Close one side of a floor-standing electrical cabinet, so that nobody can reach the wiring and nothing rattles when the cabinet is rolled. The wiring carries 230 V, so a metal panel must be earthed by a wire of its own. The opening is 525 mm wide and 655 mm high between four aluminium profiles. Each has a slot facing the opening, with a mouth 8.2 mm wide and 4.5 mm deep, then a wider chamber down to 12.2 mm. The top profile is fitted last, so the panel can come down from above. Expect knocks from shoes and trolleys in a clean indoor hall; 24 are needed a year.

The slots can hold the panel by themselves, so it needs no screws. I cut it from 1.21 mm DC01 sheet by laser, bend it, weld on its earth stud and powder coat it, which needs no dedicated tool for 24 a year.

Two features share the work. At each corner a flat ear reaches 11.8 mm into the slots, 0.4 mm short of their floor, and keeps the panel from dropping out. Between the ears, each edge is bent inward into a 7.8 mm flange that enters the slot by 4.2 mm and fills its mouth. That leaves 0.4 mm of play, or about 0.26 mm after 70 µm of powder on each face, so it slides but hardly rattles. The flanges also stiffen the thin sheet.

Reliefs 1.5 mm wide part flanges from ears, so that the bends don't tear the corners.

The powder insulates the panel from the frame, so without an earth wire a loose mains wire could make it live. An M5 x 10 stud on its inner face, 240 mm below the middle, takes the earth wire's ring terminal. It is welded on before coating, and masked to keep its metal bare.

CAD program (FreeCAD, mm):

```python
"""Base side panel."""

import math
import FreeCAD as App
import Part
from FreeCAD import Vector

UP = Vector(0, 0, 1)
SIDES = (-1, 1)
SKIN = 1.21  # steel sheet
BEND_R = 1.2
RELIEF = 1.5
PROFILE = 40
HALF = PROFILE / 2
BASE_H = 735
CROSS_Y = (295, 585)  # cross rails under floor and deck
STILE_Y = CROSS_Y[1]
STILE_L = BASE_H - 2 * PROFILE
EAR, EAR_W, PANEL_RIM, PANEL_FLANGE = 11.8, 15, 4.2, 7.8
SIDE_EARTH = (0, -240)  # weld stud, from the panel's middle
SETBACK = BEND_R + SKIN


def block(xs, ys, zs):
    """A box between limits; one number stands for a width about the middle."""
    limits = [sorted(v) if isinstance(v, tuple) else (-v / 2, v / 2) for v in (xs, ys, zs)]
    return Part.makeBox(*(high - low for low, high in limits), Vector(*(low for low, _ in limits)))


def fold(x, width):
    """Bent sheet: its outer face starts at x on z = 0, runs along +X and bends up to the flange's height."""
    def point(dx, z):
        return Vector(x + dx, -width / 2, z)

    def bend_middle(radius):
        d = radius * math.sin(math.radians(45))
        return point(d, SETBACK - d)

    outer_start, outer_end = point(0, 0), point(SETBACK, SETBACK)
    inner_start, inner_end = point(0, SKIN), point(BEND_R, SETBACK)
    outer_top, inner_top = point(SETBACK, PANEL_FLANGE), point(BEND_R, PANEL_FLANGE)
    edges = [
        Part.Arc(outer_start, bend_middle(SETBACK), outer_end).toShape(),
        Part.makeLine(outer_end, outer_top),
        Part.makeLine(outer_top, inner_top),
        Part.makeLine(inner_top, inner_end),
        Part.Arc(inner_end, bend_middle(BEND_R), inner_start).toShape(),
        Part.makeLine(inner_start, outer_start),
    ]
    return Part.Face(Part.Wire(edges)).extrude(Vector(0, width, 0))


def slot_panel(width, height):
    """A panel for an opening of the frame; its outer face lies on z = 0."""
    root = PANEL_RIM - SETBACK
    cuts, folds = [], []
    for angle, reach, length in ((0, width, height), (180, width, height), (90, height, width), (270, height, width)):
        edge = reach / 2
        span = length - 2 * EAR_W
        notches = [block((edge + root, edge + 2 * EAR), span, (0, SKIN))]
        for s in SIDES:
            notches.append(block((edge + root - RELIEF, edge + 2 * EAR), (s * span / 2, s * (span / 2 + RELIEF)), (0, SKIN)))
        cuts += [notch.rotated(Vector(), UP, angle) for notch in notches]
        folds.append(fold(edge + root, span).rotated(Vector(), UP, angle))
    sheet = block(width + 2 * EAR, height + 2 * EAR, (0, SKIN)).cut(cuts)
    return sheet.multiFuse(folds).removeSplitter()


BASE_PANEL_W = STILE_Y - HALF - PROFILE

panel = slot_panel(BASE_PANEL_W, STILE_L)

# M5 x 10 on a 1 mm flange; welded on before coating, and masked
stud = [Part.makeCylinder(d / 2, length, Vector(*SIDE_EARTH, SKIN)) for d, length in ((9, 1), (5, 11))]

result = panel.multiFuse(stud).removeSplitter()
Part.show(result)
```
